Each lift motor of a drone stands on top of a round boom. This part is the seat between them. Datum: the boom's axis; heights are along the motor's axis.

- Boom: aluminium tube, 30 mm across, 1 mm wall. Screws in the clamp half enter its sides and fix place and angle.
- Motor: flat base, 20 mm up, with four M4 threads on a 32 mm circle, 5 mm deep.
- A separate clamp half closes round the tube from below. Its four M3 screws stand 18 mm either side and 12 mm fore and aft, and reach 7 mm above the axis.
- Thrust is up to 130 N upward, and torque up to 4.4 N·m about the motor's axis.
- The motor heats its base, and rain reaches everything.
- Quantity: 600 a year.

Thrust, torque and heat all pass through this seat, so it is a solid block of 6061-T6. The profile is constant along the boom: a mill cuts it from one end, and then only holes are left.

The block is 42 mm wide and 48 mm long, with a half-round seat of 15 mm radius. Its length along the tube resists the motor's torque. It stops 1 mm above the axis, so that the screws grip the tube before the halves can meet. Over the tube 5 mm of metal remains.

The motor's screws go in from below, through 8 mm bores that end 3.5 mm under the top face. Their heads then lie clear of the tube, and M4 × 8 screws enter the motor by 4.5 mm. The motor must therefore be fitted first. Four M3 threads, 8 mm deep, take the clamp; thrust loads each with 130 / 4 = 33 N.

The part in build123d (millimetres):

```python
"""Motor mount."""

import math
from build123d import *

CLEAR = {2: 2.2, 3: 3.4, 4: 4.5, 5: 5.5}  # clearance holes
BOOM_D = 30
MOUNT_W, MOUNT_H, MOUNT_L, MOUNT_CHAMFER, CLAMP_GAP = 42, 20, 48, 3, 1
CLAMP_SCREW = (18, 12)
MOTOR_PCD, MOTOR_SCREW_SEAT, MOTOR_SCREW_BORE = 32, 16.5, 8
LOW = (Align.CENTER, Align.CENTER, Align.MIN)
HIGH = (Align.CENTER, Align.CENTER, Align.MAX)


def corners(x, y):
    return [(a * x, b * y) for a in (1, -1) for b in (1, -1)]


def symmetric(half):
    return [*half, *((-x, y) for x, y in reversed(half) if x)]


def motor_screws():
    return corners(*[MOTOR_PCD / 2 * math.sqrt(0.5)] * 2)


CLAMP_SCREWS = corners(*CLAMP_SCREW)


def mount_profile():
    with BuildSketch(mode=Mode.PRIVATE) as profile:
        Polygon(*symmetric([(MOUNT_W / 2, CLAMP_GAP), (MOUNT_W / 2, MOUNT_H - MOUNT_CHAMFER), (MOUNT_W / 2 - MOUNT_CHAMFER, MOUNT_H)]), align=None)
        Circle(BOOM_D / 2, mode=Mode.SUBTRACT)
    return profile.sketch


with BuildPart() as mount:
    with BuildSketch(Plane.XZ):
        add(mount_profile())
    extrude(amount=MOUNT_L / 2, both=True)
    with Locations(*((x, y, MOTOR_SCREW_SEAT) for x, y in motor_screws())):
        Cylinder(MOTOR_SCREW_BORE / 2, MOUNT_H, align=HIGH, mode=Mode.SUBTRACT)
        Hole(CLEAR[4] / 2)
    with Locations(*(Pos(x, y, CLAMP_GAP) for x, y in CLAMP_SCREWS)):
        Cylinder(1.5, 8, align=LOW, mode=Mode.SUBTRACT)
        Cylinder(1.25, 10, align=LOW, mode=Mode.SUBTRACT)

result = mount.part
```
